We need 168,000 laminations a year, 168 to a stator stack 84 mm long, for a six-pole servo motor with 18 slots. The rotor is 52.8 mm across and needs 0.6 mm of air all round. Each pole brings 1.4 mWb, and the field alternates at up to 300 Hz. The stack is shrunk into an aluminium housing bored to 96.00 mm JS7 (±0.0175 mm), which is heated to 170 °C to receive it and may run at 130 °C; the fit alone must carry 20 Nm. Every slot holds 80 strands of 0.71 mm wire, fed in by hand from the bore, at about 40 % fill. A 0.25 mm film lines the slot, folded to a 0.4 mm inside radius, and a 0.5 mm wedge closes it. The sheets must be easy to line up when stacked.

168 sheets in 84 mm makes each 0.5 mm, and at 300 Hz they must be insulated from one another. I take M400-50A strip that comes coated, stamped in a progressive die.

The bore is 54 mm. Teeth are 5 mm wide and parallel, so their flux density stays even: 1.4 mWb over three teeth averages 1.1 T, about 1.75 T at the crest. The slots run out to radius 41, which leaves a 7.1 mm yoke at 1.2 T and about 77 mm² inside the insulation for 32 mm² of copper. Mouths of 2.2 mm pass the wire, and the slot's corners have the film's outer radius, 0.65 mm.

The outside is 96.18 mm. Of that 0.18 mm of interference, 0.06 is left at 130 °C. With ±0.05 mm on the outside, the loosest pair in tolerance would lose its grip near 123 °C if stack and housing were equally hot, 7 °C short of the need. So I hold the outside to ±0.03 mm: the loosest pair then keeps 0.012 mm at 130 °C, enough for about 160 Nm. The fit is still to be tested.

Three notches in the rim, 4 mm wide, clock the sheets on the stacking fixture. They lie behind teeth, where the yoke can best spare the iron.

The model, in build123d:

```python
"""Stator sheet."""

import math
from build123d import *

SHEET_T = 0.5
STATOR_D, STATOR_BORE = 96, 54
SHRINK = 0.18  # shrunk in at 170 C; 0.06 is left with the frame at 130 C, which holds 800 N m, and the housing bears 120 MPa at -20 C
SLOTS, TOOTH_W, SLOT_MOUTH, SLOT_TOP, SLOT_FLOOR = 18, 5, 2.2, 28.2, 41
SLOT_PITCH = 360 / SLOTS
NOTCH_ANGLES, NOTCH_W, NOTCH_FLOOR, NOTCH_CORNER = (60, 180, 300), 4, 46, 0.3  # they clock the sheets for stacking, and the stator in its gripper
FILM_T = 0.25
FILM_BEND = 0.4
SLOT_CORNER = FILM_BEND + FILM_T  # it takes the liner's crease


def slope(angle):
    return math.tan(math.radians(angle))


def slot_half_width(radial, inset=0):
    """Half a slot's width between parallel teeth, so far from the axis."""
    return radial * slope(SLOT_PITCH / 2) - (TOOTH_W / 2 + inset) / math.cos(math.radians(SLOT_PITCH / 2))


def trapezoid(inner, outer, inner_half, outer_half, radius):
    with BuildSketch() as sketch:
        Polygon((inner, -inner_half), (outer, -outer_half), (outer, outer_half), (inner, inner_half), align=None)
        fillet(sketch.vertices().group_by(Axis.X)[-1], radius)
    return sketch.sketch


def slot_section(top, inset=0, crown=0):
    """A slot from top to its floor; crown rounds the corners at the top."""
    floor = SLOT_FLOOR - inset
    with BuildSketch() as sketch:
        add(trapezoid(top, floor, slot_half_width(top, inset), slot_half_width(floor, inset), FILM_BEND if inset else SLOT_CORNER))
        if crown:
            fillet(sketch.vertices().group_by(Axis.X)[0], crown)
    return sketch.sketch


with BuildPart() as sheet:
    with BuildSketch():
        Circle((STATOR_D + SHRINK) / 2)  # the diameter is held to +/-0.03, so that the loosest pair still grips at 130 C
        Circle(STATOR_BORE / 2, mode=Mode.SUBTRACT)
        with PolarLocations(0, SLOTS, SLOT_PITCH / 2):
            add(slot_section(SLOT_TOP), mode=Mode.SUBTRACT)
        with PolarLocations(SLOT_TOP, SLOTS, SLOT_PITCH / 2):
            Rectangle(4, SLOT_MOUTH, mode=Mode.SUBTRACT)
        with PolarLocations(NOTCH_FLOOR, len(NOTCH_ANGLES), NOTCH_ANGLES[0]):
            RectangleRounded(NOTCH_W, NOTCH_W, NOTCH_CORNER, align=(Align.MIN, Align.CENTER), mode=Mode.SUBTRACT)
    extrude(amount=SHEET_T)

result = sheet.part
```
